- An ultrasonic sensor sits behind an opening in a robot's round body. This part closes the gap between the two, so that no sound or view gets in behind the skin.
- Datum: middle of the sensor's front face, which is 40 x 40 mm. Its eye, 16 mm across, stands 4 mm proud.
- The body's vertical axis lies 174 mm behind the datum and 61 mm to one side.
- The skin's inner surface there has a radius of 196.2 mm and narrows upward by 0.6°. Its opening, 36 x 36 mm, is centred on the sensor; a trim panel outside it is open 35 x 35 mm.
- The skin is lowered over the finished sensors and must not catch.
- A second sensor sits 61 mm to the other side of the axis. One part should serve both.
- Indoors, dusty, no load.
- 2,000 a year.

The gap is deep toward the middle of the robot and shallow toward its side, so this is a square cup with a slanting, curved rim. I mould it in ABS with a 1.5 mm floor and 1.6 mm walls.

Its floor is bonded to the sensor's face and has a 16.4 mm hole for the eye. Outside it measures 37 x 37 mm there, within the sensor's 40. Inside it starts at 34 x 34 mm and opens by 3° toward the mouth, close to the size of the trim's opening. The same slope lets it leave the mould.

The rim follows a radius of 195.3 mm about the body's axis. That keeps at least 0.7 mm from the skin, which narrows upward, so the skin can slide down past it. The cup is therefore about 17 mm deep on one side and 4 mm on the other.

Top and bottom are alike, so the part, turned over, fits the other sensor, and one mould is enough.

The model, in CadQuery:

```python
"""Sonar hood. The walls of the recess in which the left sonar sits; turned over, it serves the right one. The shell slides down past its rim.

The origin lies on the body's axis, level with the sensor's middle; z is up and the front is -y. The brief's datum is at (61, -174, 0)."""

import cadquery as cq

ROOT_R = 0.8  # inside the cup, between floor and walls; the edge outside is rounded by a wall's thickness more
SONAR_X, SONAR_OPENING, HOOD_WALL, HOOD_DRAFT, HOOD_R = 61, (35, 35, 5), 1.5, 3, 195.3
SENSOR_Y = -166
SONAR_SIZE = (40, 40, 8)
SONAR_EYE = 16


def front(y):
    """A plane across y, seen from the front: x, z."""
    return cq.Workplane("XZ", origin=(SONAR_X, y, 0))


HOOD_Y = SENSOR_Y - SONAR_SIZE[2]


def hood_cup(inset):
    width, height, r = SONAR_OPENING
    grow = HOOD_WALL - inset - 0.5
    outline = cq.Sketch().rect(width + 2 * grow, height + 2 * grow).vertices().fillet(r + grow)
    return (
        front(HOOD_Y - inset)
        .placeSketch(outline)
        .extrude(25, taper=-HOOD_DRAFT)
        .faces(">Y")
        .edges()
        .fillet(ROOT_R + HOOD_WALL - inset)
    )


result = (
    hood_cup(0)
    .cut(hood_cup(HOOD_WALL))
    .intersect(cq.Workplane("XY", origin=(0, 0, -30)).circle(HOOD_R).extrude(60))
    .cut(front(HOOD_Y - HOOD_WALL).circle((SONAR_EYE + 0.4) / 2).extrude(-HOOD_WALL))
)
```
